Inside a robot's forearm, four motor leads must be held fast so that no pull or twist from the rolling joint behind them reaches their plugs.

1. The leads are two of 8 mm and two of 5.5 mm. They lie side by side on a flat seat, 16 mm wide along the leads and about 59 mm long across them; at both ends the forearm's cast wall slopes up from it.
2. The seat has two M4 threads, 48 mm apart across the leads and centred.
3. The part is brought in through a 68 mm square window.
4. It must grip all four leads at once without cutting their sheaths.
5. Dry, closed space. 1,000 a year, and no money for a mould.

One block, screwed down over the leads, clamps all four together. It is 58 × 12 mm and 11 mm high, so it passes the window and fits the seat. With square ends it would have at most 0.5 mm to spare at each, which a casting and a print can use up; the block would then ride up on the wall and grip the leads less. The lower edge of each end therefore has a 1.5 mm bevel, which leaves up to 2 mm there, and the sloping wall clears the end above it. Printing in PA12 needs no mould, and the plastic is kind to the sheaths.

Four round-roofed slots open toward the seat. They are 7.5 mm deep for the 8 mm leads and 5 mm deep for the 5.5 mm ones. Every lead is therefore squeezed by 0.5 mm when the block meets the seat, and the screws cannot crush it further. Over the larger slots 3.5 mm of plastic remains.

The slots are grouped in two pairs, each with a large and a small lead, 1.25 mm apart. Two Ø4.8 holes, 48 mm apart, leave play round the M4 screws.

CAD program (CadQuery, mm):

```python
"""Lead cleat."""

import cadquery as cq

SMALL_LEAD_D = 8
RESOLVER_LEAD_D = 5.5
CLEAT = (12, 58, 3)
CLEAT_H = 11
CLEAT_SCREWS = [(0, 24), (0, -24)]
CLEAT_NIP = 0.5
CLEAT_BEVEL = 1.5  # keeps the ends off the foot of the cast wall
CLEAT_WAYS = [(SMALL_LEAD_D, (-5, 15)), (RESOLVER_LEAD_D, (7, -13))]

width, length, radius = CLEAT

part = (
    cq.Workplane("XY")
    .box(width, length, CLEAT_H, centered=(True, True, False))
    .edges("|Z")
    .fillet(radius)
    .faces(">Z")
    .workplane(origin=(0, 0, CLEAT_H))
    .pushPoints(CLEAT_SCREWS)
    .hole(4.8)
)

for d, places in CLEAT_WAYS:
    z = d / 2 - CLEAT_NIP
    for y in places:
        way = (
            cq.Workplane("YZ")
            .moveTo(y - d / 2, -1)
            .lineTo(y - d / 2, z)
            .threePointArc((y, z + d / 2), (y + d / 2, z))
            .lineTo(y + d / 2, -1)
            .close()
            .extrude(width, both=True)
        )
        part = part.cut(way)

tip = length / 2 + 1
for end in (1, -1):  # the bevels, cut from 1 outside the block
    bevel = (
        cq.Workplane("YZ")
        .polyline([(end * (tip - CLEAT_BEVEL - 2), -1), (end * tip, -1), (end * tip, CLEAT_BEVEL + 1)])
        .close()
        .extrude(width, both=True)
    )
    part = part.cut(bevel)

result = part
```
